When the robot's turret overruns, a lug on it strikes a fixed iron post on the base. Please design the cushion between them; one goes on each side of the post, so we need 1,200 a year.

Take the middle of the post's flat side as datum. The flat is about 35 mm wide and reaches 18 mm up to the post's top. Two M6 threads lie 7.5 mm above and below the datum. Their button-head screws run in steel sleeves of 8 mm outside diameter, cut to the cushion's thickness.

The lug reaches out from the robot's axis and covers only the 10 mm of the flat nearest to it. At 165°, the end of the working range, it is still 11 mm from the flat. At 167° it lies parallel to the flat and 6 mm away. In a full-speed overrun the arm alone brings about 240 J. The cushion may be spent in such a crash. Dust and oil are present.

The lug should land flat, not on an edge, so the thickness follows from the angle at which it is parallel: 6 mm, at 167°. That leaves 2° beyond the working range.

Polyurethane of 95 Shore A is tough, takes oil, and can be sliced from square bar and drilled in a jig, with no mould for a part this plain. The pad is 36 mm square with 2 mm corners, which covers the post's flat and the whole strip that the lug can reach.

The two holes are 8.3 mm, a free fit over the 8 mm sleeves. The screws then clamp on steel and do not squeeze the pad. They sit on the centre line, clear of the lug's 10 mm strip. The pad is symmetrical, so one part serves both sides and can't be fitted wrongly.

With so narrow a contact, 240 J will crush it. It is a part to renew after a crash.

The model, in build123d:

```python
"""Stop pad."""

import math
from build123d import *

DRAFT = math.tan(math.radians(1.2))
GLAND_LEAD, GLAND_CONE = 1.5, 30  # length and degrees of the cone that leads an O-ring into its bore
PITCH = {3: 0.5, 4: 0.7, 5: 0.8, 6: 1, 8: 1.25, 10: 1.5, 12: 1.75, 14: 2}


def grid(us, vs):
    return tuple((u, v) for u in us for v in vs)


def outward(side):
    """A side is "+X", "-Y" and so on, or a Plane."""
    return side.z_dir if isinstance(side, Plane) else Vector(*(int(side[0] + "1") * (axis == side[1]) for axis in "XYZ"))


def point(side, level, spot=(0, 0)):
    """level is the coordinate along the side's axis, spot the other two in their order."""
    if isinstance(side, Plane):
        return side.from_local_coords((*spot, level))
    k = "XYZ".index(side[-1])
    return Vector(*spot[:k], level, *spot[k:])


def seat(side, level, spot=(0, 0), toward=None):
    """The place of a part whose z looks to that side, and whose x looks toward the given way."""
    across = toward or (side.x_dir if isinstance(side, Plane) else (0, 1, 0) if side[1] == "X" else (1, 0, 0))
    return Plane(point(side, level, spot), x_dir=across, z_dir=outward(side)).location


def seats(side, level, spots, at=Pos()):
    return [at * seat(side, level, spot) for spot in spots]


def prism(side, start, end, outline):
    return Solid.extrude(Face(Wire.make_polygon([point(side, start, p) for p in outline])), point(side, end) - point(side, start))


def span(u0, u1, v0, v1):
    return (u0, v0), (u1, v0), (u1, v1), (u0, v1)


def rounded(side, level, outline, radius):
    face = Face(Wire.make_polygon([point(side, level, p) for p in outline]))
    return face.fillet_2d(radius, face.vertices()).outer_wire()


def block(side, root, top, u0, u1, v0, v1, radius, lean=DRAFT):
    """A cast pad with round corners, of that size at its root."""
    less = lean * abs(top - root)
    return Solid.make_loft([rounded(side, root, span(u0, u1, v0, v1), radius), rounded(side, top, span(u0 + less, u1 - less, v0 + less, v1 - less), radius)], True)


def slot(side, start, end, d, ends):
    a, b = (point(side, start, spot) for spot in ends)
    way = point(side, end) - point(side, start)
    with BuildSketch(Plane((a + b) / 2, x_dir=b - a, z_dir=way)) as outline:
        SlotCenterToCenter((b - a).length, d)
    return Solid.extrude(outline.sketch.face(), way)


def spun(profile):
    """A body of revolution about z, through points (radius, z)."""
    return Solid.revolve(Face(Wire.make_polygon([(r, 0, z) for r, z in profile])), 360, Axis.Z)


LEAD_IN, RUN_OUT = 0.5, 3


def pitch_of(cut):
    return cut.pitch or PITCH[cut.d]


def removed(cut):
    """What one feature takes away."""
    if cut.kind == "face":
        return [prism(cut.side, cut.mouth, cut.floor, cut.spots)]
    if cut.kind == "flank":
        (x0, z0), _, (x1, z1), _ = cut.spots
        return [block("X", x0, x1, *sorted((cut.mouth, cut.floor)), z0, z1, RUN_OUT, 0)]
    if cut.kind == "groove":
        return [spun(span(cut.d / 2, cut.d, cut.mouth, cut.floor))]
    if cut.kind == "mark":
        return [slot(cut.side, cut.mouth, cut.floor, cut.d, cut.spots)]
    r, depth = cut.d / 2, abs(cut.mouth - cut.floor)
    wall = [(r, 0), (r, -depth)]
    if cut.kind == "seat":
        wall = [(r + LEAD_IN, 0), (r, -LEAD_IN), (r, -depth)]
    if cut.kind == "gland":
        wall = [(r + GLAND_LEAD * math.tan(math.radians(GLAND_CONE)), 0), (r, -GLAND_LEAD), (r, -depth)]
    if cut.kind == "sink":
        wall = [(2 * r, 0), (r, -r), (r, -depth)]
    if cut.kind == "pin":
        wall += [(r - 0.1, -depth), (r - 0.1, -depth - 1)]
    if cut.kind == "tap":
        wall += [(r - pitch_of(cut) / 2, -depth), (r - pitch_of(cut) / 2, -depth - 2 * pitch_of(cut))]
    tool = spun([(0, 0), *wall, (0, wall[-1][1])])
    return [place * tool for place in seats(cut.side, cut.mouth, cut.spots)]


def machine(cuts):
    """Cuts the features into the part that is being built."""
    for kinds in (("face", "flank"), ("bore", "gland", "groove"), ("seat",), ("mark", "sink", "ream", "pin", "tap", "thread"), ("drill",)):
        tools = [tool for cut in cuts if cut.kind in kinds for tool in removed(cut)]
        if tools:
            add(tools, mode=Mode.SUBTRACT)


STOP_SIDE = 36
STOP_PAD = 6
STOP_PAD_HOLES = grid((0,), (-7.5, 7.5))
STOP_SLEEVE = (6.2, 8, STOP_PAD)  # takes the screw's load off the pad
STOP_CORNER, STOP_PAD_HOLE = 2, STOP_SLEEVE[1] + 0.3


def pierce(spots, d):
    add([Face(Wire.make_circle(d / 2, Plane((*spot, 0)))) for spot in spots], mode=Mode.SUBTRACT)


def pad_blank(size, radius, holes, d, centre=(0, 0)):
    with BuildSketch() as blank:
        with Locations(centre):
            RectangleRounded(*size, radius)
        pierce(holes, d)
    return blank.sketch


def stop_pad_blank():
    return pad_blank((STOP_SIDE, STOP_SIDE), STOP_CORNER, STOP_PAD_HOLES, STOP_PAD_HOLE)


blank = stop_pad_blank()
thickness = STOP_PAD
cuts = ()

with BuildPart() as part:
    extrude(blank, amount=thickness, dir=(0, 0, 1))
    machine(cuts)

result = part.part
```
